Please design the cover that closes the underside of a hobby servo and holds its circuit board in place. Measure from the outer floor, z = 0, at the centre of the case, with x toward the lead; sizes in mm.

The case above is 40.6 x 20.0 and begins at z 6.2. It has rebates 0.8 wide and 0.9 deep, centred on y ±9.05 (28.2 long) and on x -19.35 (8.6 long). The board's underside lies at 5.4 and must be pressed upward near its long edges, at y 7.4 to 8.5 each side; x ±13.2 is free of parts. Wires hang down to 1.5.

Four 2 mm screws at (±18, ±7.6) come from below. Their heads are 3.6 across and 1.5 high, bear at z 1.5 and may not stand below the floor. At the lead end a rubber neck, 6.0 wide and 3.3 high, centred at z 4.7, must be squeezed by about a tenth in height. Dust, -20 to 60 °C; 500,000 a year.

The shape is a shallow ABS tray, injection moulded, with 1.15 mm walls and a 1.1 mm floor that stays 0.4 mm clear of the wires. All features draw along the height.

The screw heads need 1.5 mm, so the middle of the floor becomes a foot pad of that height with its corners cut away. The heads then end level with it.

Four posts rise from the floor to the board. Each ends in a small ridge that stands 0.04 mm too high and is crushed as the screws tighten, which takes up small moulding errors between the four.

Three lips, 0.6 mm thick and 0.8 mm high, enter the rebates with 0.1 mm of play a side and cover the joint against dust. The lead end has a notch instead, 5.9 mm wide and 3.0 mm deep, which squeezes the 3.3 mm neck by 0.3 mm when the case closes.

CAD program (CadQuery, mm):

```python
"""Bottom cover."""

import cadquery as cq

DRAFT = 0.5
CASE_L, CASE_W, CASE_R = 40.4, 19.8, 1.0
BOTTOM_H = 6.2
EDGE_R = 0.25
ROOT_R = 0.35  # inside corners  #
SCREW_X, SCREW_Y = 18.0, 7.6
CORNERS = [(sx * SCREW_X, sy * SCREW_Y) for sx in (1, -1) for sy in (1, -1)]
COLUMN_R = 2.05
SCREW_HOLE = 2.4
LIP_H = 0.8
OUTPUT_X = 10.2
GUIDE_X = 3.0
FOOT_H, FOOT_INSET, BOTTOM_EDGE_R = 1.5, 1.4, 0.5
BOTTOM_WALL, FLOOR_T, BOTTOM_LIP_T = 1.15, 1.1, 0.6
BOTTOM_LIP_X, BOTTOM_LIP_Y = 14.0, 4.2
POST_X, POST_T, POST_Y = OUTPUT_X + GUIDE_X, 1.1, 7.4
TIP_W, TIP_H, TIP_CRUSH = 0.7, 0.35, 0.04  # a ridge on each post, which the screws crush against the board  #
BOARD_Z = 5.4
NECK_W = 6.0
NECK_H = 3.3
GROMMET_SQUEEZE = 0.3  # of the neck by the case, which makes it grip the lead  #


def draw(outline, z0, z1, draft=DRAFT):
    """Extrudes an outline from z0, narrowing toward z1."""
    return cq.Workplane("XY", origin=(0, 0, z0)).placeSketch(outline).extrude(z1 - z0, taper=draft)


def oblong(length, width, radius=0, at=((0, 0),)):
    outline = cq.Sketch().push(list(at)).rect(length, width).reset()
    return outline.vertices().fillet(radius).reset() if radius else outline


def between_columns(length, width, column_r=COLUMN_R, radius=0.6):
    """A rectangle whose corners give way to the four case screws."""
    return (
        cq.Sketch()
        .rect(length, width)
        .rarray(2 * (SCREW_X + column_r), 2 * (SCREW_Y + column_r), 2, 2)
        .face(oblong(4 * column_r, 4 * column_r, column_r), mode="s")
        .reset()
        .vertices(">X or <X or >Y or <Y")
        .fillet(radius)
        .reset()
    )


def bottom_lips():
    """The lips of the bottom cover."""
    x, y = CASE_L / 2 - BOTTOM_WALL + BOTTOM_LIP_T / 2, CASE_W / 2 - BOTTOM_WALL + BOTTOM_LIP_T / 2
    return [
        oblong(2 * BOTTOM_LIP_X, BOTTOM_LIP_T, 0, [(0, y), (0, -y)]),
        oblong(BOTTOM_LIP_T, 2 * BOTTOM_LIP_Y, 0, [(-x, 0)]),
    ]


def grommet_notch():
    outline = oblong(3 * BOTTOM_WALL, NECK_W - GROMMET_SQUEEZE / 3, 0, [(CASE_L / 2, 0)])
    return draw(outline, BOTTOM_H, BOTTOM_H - NECK_H + GROMMET_SQUEEZE, draft=3)


def bottom_cover_room():
    """The hollow of the bottom cover, less the four posts that press the board upward."""
    inset = FOOT_INSET + FLOOR_T
    upper = draw(between_columns(CASE_L - 2 * BOTTOM_WALL, CASE_W - 2 * BOTTOM_WALL), BOTTOM_H, FOOT_H + FLOOR_T, draft=1)
    upper = upper.faces("<Z").edges().fillet(ROOT_R)
    lower = draw(between_columns(CASE_L - 2 * inset, CASE_W - 2 * inset, COLUMN_R + FLOOR_T), FOOT_H + FLOOR_T, FLOOR_T, draft=3)
    lower = lower.faces("<Z").edges().fillet(ROOT_R)
    posts = [(sx * POST_X, sy * (POST_Y + 1)) for sx in (1, -1) for sy in (1, -1)]
    return (
        upper.union(lower)
        .cut(draw(oblong(POST_T, 2, 0.3, posts), FLOOR_T, BOARD_Z + TIP_CRUSH - TIP_H))
        .cut(draw(oblong(TIP_W, 1.5, 0, posts), BOARD_Z + TIP_CRUSH - TIP_H, BOARD_Z + TIP_CRUSH, draft=30))
    )


cover = draw(oblong(CASE_L, CASE_W, CASE_R), BOTTOM_H, FOOT_H, draft=1)
cover = cover.faces("<Z").edges().fillet(BOTTOM_EDGE_R)
foot = draw(between_columns(CASE_L - 2 * FOOT_INSET, CASE_W - 2 * FOOT_INSET, radius=0.4), FOOT_H, 0, draft=3)
foot = foot.faces("<Z").edges().fillet(EDGE_R)
cover = cover.union(foot).cut(bottom_cover_room())
for lip in bottom_lips():
    cover = cover.union(draw(lip, BOTTOM_H, BOTTOM_H + LIP_H, draft=3))
cover = cover.cut(grommet_notch())
screw_holes = cq.Sketch().push(CORNERS).circle((SCREW_HOLE - 0.1) / 2).reset()
cover = cover.cut(draw(screw_holes, BOTTOM_H, FOOT_H))

result = cover
```
